Please design the side member of a square frame that raises a robot arm off its floor stand. Four identical members make the frame, 1,100 mm square outside. It sits between a bottom plate 15 mm thick with a 900 mm square window, and a top plate 25 mm thick and 1,100 mm square. The plates are 80 mm apart, and the frame's outside is flush with the top plate's edge. A row of M20 bolts runs in the bottom plate, 620 mm from the centre, and needs spanner room.

The robot weighs 14 kN loaded, and in an emergency stop it can put about 40 kN m of overturning moment on the frame from any side. The bay is indoors and full of flour dust, so the frame shouldn't collect dirt inside. We need 800 members a year.

An 80 mm gap between plates suits 80 x 80 square tube, which needs no machining on its faces. The material is S235, sawn and welded.

If one side takes the whole moment, it carries 40 / 1.02 + 14 / 2 = 46 kN. Two 5 mm walls over 940 mm see 46,000 / 9,400 = 5 MPa, so strength doesn't set the wall; 5 mm gives the weld enough metal.

Both ends are cut at 45°, leaving 1,100 mm outside and 940 mm inside. Four of them close into a ring with no open tube ends for dust. The tube's 10 mm corner radius leaves a groove for the weld under the flush plate edge. Its outer face stands 70 mm inside the bolt line, which leaves room for the spanner.

One 8 mm hole in the middle of the inner wall lets hot air out during welding. It faces inward, away from most of the dirt, but flour dust still reaches the middle of the frame and would get into the tube through an open hole. So once the frame is welded and painted, a rubber plug for an 8 mm hole in a 5 mm wall closes each one. It is pushed in by hand through the bottom plate's window, before the frame goes onto its stand.

CAD program (CadQuery, mm):

```python
"""Riser rail. x runs along it and +z points to the frame's inside, not up; the origin is in the tube's middle."""

import cadquery as cq

RISER = 1100
RAIL = 80
RAIL_WALL = 5


def mitres(length, z0, z1):
    """What two 45 degree cuts leave of a frame member whose outside lies at z0."""
    back = z1 - z0
    return cq.Workplane("XZ").polyline(
        [(-length / 2, z0), (length / 2, z0), (length / 2 - back, z1), (back - length / 2, z1)]
    ).close()


RAIL_VENT = 8   # lets the air out in welding; a rubber plug closes it after painting

bore = (
    cq.Workplane("XY")
    .box(RISER, RAIL - 2 * RAIL_WALL, RAIL - 2 * RAIL_WALL)
    .edges("|X").fillet(RAIL_WALL)
)

result = (
    cq.Workplane("XY")
    .box(RISER, RAIL, RAIL)
    .edges("|X").fillet(2 * RAIL_WALL)
    .cut(bore)
    .intersect(mitres(RISER, -RAIL / 2, RAIL / 2).extrude(RAIL, both=True))
    .faces(">Z").workplane(origin=(0, 0, 0))
    .hole(RAIL_VENT, RAIL_WALL)
)
```
